Where the palm panel of a data glove laps onto the back panel at the thumb side, its cut edge lies open for about 30 mm behind the knuckles' binding and would fray. The glove's surface there rounds over from back to side through 44 degrees, with a 9 mm radius, and the cut edge runs along the hand about 5 mm round from the start of that bend. A cover for this edge is wanted, 600 a year, that survives washing and doesn't chafe the wearer's other hand.

The edge is straight and short, so a plain strip of elastic tape does the job. It is 30.5 mm long, matching the open edge, and about 9 mm wide round the corner.

The cut edge lies about 3 mm from the strip's lower side and 6 mm from its upper one. Both panels are therefore caught by a row of stitches, and the raw edge is shut in between.

The strip is 1.2 mm thick and bends round the 9 mm corner, with 1 mm left straight at each side so that its edges lie flat instead of standing off.

Laser-cutting seals the tape's edges as it cuts. That avoids a folded hem, which would double the thickness exactly where the glove is handled.

The part in FreeCAD (millimetres):

```python
"""Side binding, drawn in its place on the hand.

x runs toward the fingertips, y toward the thumb, z out of the back of the hand.
The bend starts at y = 44.9, z = 3.2, and the palm panel's cut edge runs along z = 0.
"""

import math
import FreeCAD as App
import Part
from FreeCAD import Vector

BINDING_THICK = 1.2


def sin(angle):
    return math.sin(math.radians(angle))


def cos(angle):
    return math.cos(math.radians(angle))


def bent(start, turn, legs, thick):
    """The section of a bent strip whose underside begins at start, heading turn.

    legs are lengths, or (angle, inner radius) for bends, positive to the left.
    """
    at, under, over = Vector(0, *start), [], []
    first = [at, at + Vector(0, -sin(turn), cos(turn)) * thick]
    for leg in legs:
        left = Vector(0, -sin(turn), cos(turn))
        if isinstance(leg, tuple):
            angle, radius = leg
            reach = radius + thick if angle > 0 else -radius
            rays = [Vector(0, sin(turn + a), -cos(turn + a)) for a in (0, angle / 2, angle)]
            points = [at + (left + ray) * reach for ray in rays]
            under.append(Part.Arc(*points).toShape())
            over.append(Part.Arc(*(point - ray * thick for point, ray in zip(points, rays))).toShape())
            turn += angle
            at = points[-1]
        else:
            end = at + Vector(0, cos(turn), sin(turn)) * leg
            under.append(Part.LineSegment(at, end).toShape())
            over.append(Part.LineSegment(at + left * thick, end + left * thick).toShape())
            at = end
    last = [at, at + Vector(0, -sin(turn), cos(turn)) * thick]
    caps = [Part.LineSegment(*ends).toShape() for ends in (last, first)]
    return Part.Face(Part.Wire(under + [caps[0]] + over[::-1] + [caps[1]]))


# where the underside starts (y, z), its heading, its legs and bends (angle, radius), thickness, ends along x
start, turn, legs, thick, (x0, x1) = (44, 3.7), -28, [1, (-44, 9), 1], BINDING_THICK, (12, 42.5)

section = bent(start, turn, legs, thick).translated(Vector(x0, 0, 0))
result = section.extrude(Vector(x1 - x0, 0, 0))
Part.show(result)
```
